I want the fixed half of a charging contact for a mobile robot. A sprung contact in the dock presses on its face and passes 40 A for about an hour at a time, many times a week.

From the seat behind its face, it passes through a 12 mm plastic block and a 3.5 mm plastic cover. Both have holes of a little over 12 mm. Two cheeks on the block, 16.3 mm apart and 2 mm high, are there to stop it turning. Inside, there is room for 45 mm behind the seat, for its fixing and for a ring terminal with a 6.4 mm hole. The plastic will creep with time and warmth, and that must not loosen the electrical joint. Two per robot, 4,000 a year.

Creep in the plastic is the real risk, so the part has two separate clamps. An M12 x 1 thread on the last 10 mm of the shank takes a washer and a panel nut, which hold it in the cover. The ring terminal is screwed onto the shank's end face, into an M6 thread 12 mm deep. No plastic lies in that joint, and the current crosses flat copper instead of a thread.

The part is turned from copper bar. Where both threads overlap, about 63 mm² of copper remains, so 40 A gives 0.6 A/mm². The 25 mm shank passes block, cover, washer and nut, 23.5 mm in all, and stands just proud for the terminal.

The head is 18 mm across, with a bevelled edge. Two flats, milled 16 mm apart, fit between the cheeks. Silver plating of 5 µm keeps the face conducting.

CAD program (OpenSCAD, mm):

```openscad
// Charge contact. A panel nut holds it in the cover. The lug is screwed straight onto its end face, so that no plastic lies in that clamp and no thread carries the current.

$fn = 96;
eps = 0.01;

PITCH = 1;  // coarse thread M6, ISO 261
CONTACT_D = 18;
CONTACT_FLATS = 16;
CONTACT_SHANK = 12;
CONTACT_L = 25;
CONTACT_TAP = 12;

CONTACT_PROFILE = [
    [CONTACT_SHANK / 2 - 0.7, -CONTACT_L],
    [CONTACT_SHANK / 2, 0.7 - CONTACT_L],
    [CONTACT_SHANK / 2, 0],
    [CONTACT_D / 2, 0],
    [CONTACT_D / 2, 3],
    [CONTACT_D / 2 - 1, 4]
];

// A thread that runs into the work against z, with three pitches of drilled hole below.
module blind_tap(size, pitch, depth) {
    core = (size - pitch) / 2;
    floor_depth = depth + 3 * pitch;
    rotate_extrude()
        polygon([
            [0, eps],
            [size / 2, eps],
            [size / 2, -depth],
            [core, -depth],
            [core, -floor_depth],
            [0, -floor_depth - 0.6 * core]
        ]);
}

difference() {
    intersection() {
        rotate_extrude()
            polygon(concat([[0, -CONTACT_L]], CONTACT_PROFILE, [[0, 4]]));
        cube([2 * CONTACT_D, CONTACT_FLATS, 100], center = true);  // flats
    }
    translate([0, 0, -CONTACT_L])
        rotate([180, 0, 0])
            blind_tap(6, PITCH, CONTACT_TAP);
}
```
